Needed: 2,000 a year of the piece that guides the adjusting screw of a hydraulic valve and backs up its pilot seat. Distances are from the housing's outer face, positive inward.
- Housing: M20 x 1.5 port with 15° O-ring seat, mouth 21.8 mm.
- Pilot seat: 18 mm shoulder, its edge broken by 0.3 mm, to be held at +11, pushing outward with 7 kN. Its 13.4 mm skirt projects back to +5.
- Adjusting screw: M12 x 1, with a sealed head for a 14 mm bore, 7 mm long. The head touches the skirt when fully in and must stop after 8 mm of outward travel. The screw is fitted from inside.
- A 19 mm locknut, 7 mm thick, jams on the outer end. The knob's inner face is at -27 with the screw in.
- Oil at up to 40 bar behind the screw's head, -20 to 70 °C.

The screw must not come out under pressure, so its head runs in a bore that is wider than the thread and opens inward. The 14 mm bore is 21 mm deep: 6 mm for the seat's skirt, 7 for the head and 8 for travel. Its floor is the outer stop, and a 30° lead-in protects the seal.

Beyond the floor, 9 mm of M12 x 1 thread carries the screw. The outer end finishes at -19, which leaves the 7 mm nut 1 mm of slack before the knob. A round 18 mm pad gives the nut a flat face.

I turn it from 25 mm hexagon bar in free-cutting steel and blacken it. The hexagon covers the O-ring seat by 1.6 mm a side. The nose bears on about 55 mm² of the pilot seat, so 7 kN gives 127 MPa, which unhardened steel carries. The M20 thread starts at a 17.7 mm neck for the O-ring.

The part in OpenSCAD (millimetres):

```openscad
// Bonnet.

$fn = 96;
eps = 0.01;

NECK_L = 2.8;
NECK_UNDER = 2.3;
LEAD_IN = 0.6;
HOUSING_HEX = 12;
BONNET_THREAD = 20;
SKIRT_L = 6;
PISTON_BORE = 14;
PISTON_L = 7;
BONNET_AF = 25;
BONNET_HEX = 17.5;
PAD_D = 18;
PAD_L = 1.5;
BONNET_L = 11;
SCREW_THREAD = 12;
TRAVEL = 8;
SEAT_AT = BONNET_L - HOUSING_HEX;
PISTON_AT = SEAT_AT - SKIRT_L - PISTON_L;
BONNET_FLOOR = PISTON_AT - TRAVEL + HOUSING_HEX;
LEAD_L = LEAD_IN / tan(30);

// The 30 degree chamfer of a hexagon whose free end is at z.
function crown(af, z) =
    [[af - 1, z], [1.2 * af, z + (0.2 * af + 1) / 2 * tan(30)]];

// Outlines are lists of [diameter, z].
BONNET_OUTSIDE = [
    [BONNET_THREAD - NECK_UNDER, -eps],
    [BONNET_THREAD - NECK_UNDER, NECK_L],
    [BONNET_THREAD, NECK_L],
    [BONNET_THREAD, BONNET_L - 1],
    [BONNET_THREAD - 2, BONNET_L]
];
BONNET_PAD = [[PAD_D, -BONNET_HEX - PAD_L], [PAD_D, -BONNET_HEX + eps]];
BONNET_INSIDE = [
    [PISTON_BORE + 2 * LEAD_IN, BONNET_L + eps],
    [PISTON_BORE + 2 * LEAD_IN, BONNET_L],
    [PISTON_BORE, BONNET_L - LEAD_L],
    [PISTON_BORE, BONNET_FLOOR]
];

// Revolves a half section, closed to the axis.
module turn(outline) {
    rotate_extrude()
        polygon(concat(
            [[0, outline[0][1]]],
            [for (p = outline) [p[0] / 2, p[1]]],
            [[0, outline[len(outline) - 1][1]]]
        ));
}

module hole(d, start, end) {
    turn([[d, start], [d, end]]);
}

// Hexagon bar, crowned at its start.
module hexagon(af, start, end) {
    intersection() {
        translate([0, 0, start - eps])
            linear_extrude(end - start + 2 * eps)
                circle(af / 2 / cos(30), $fn = 6);
        turn(concat(crown(af, start), [[1.2 * af, end]]));
    }
}

difference() {
    union() {
        hexagon(BONNET_AF, -BONNET_HEX, 0);
        turn(BONNET_PAD);
        turn(BONNET_OUTSIDE);
    }
    turn(BONNET_INSIDE);
    hole(SCREW_THREAD, -BONNET_HEX - PAD_L - eps, 0);
}
```
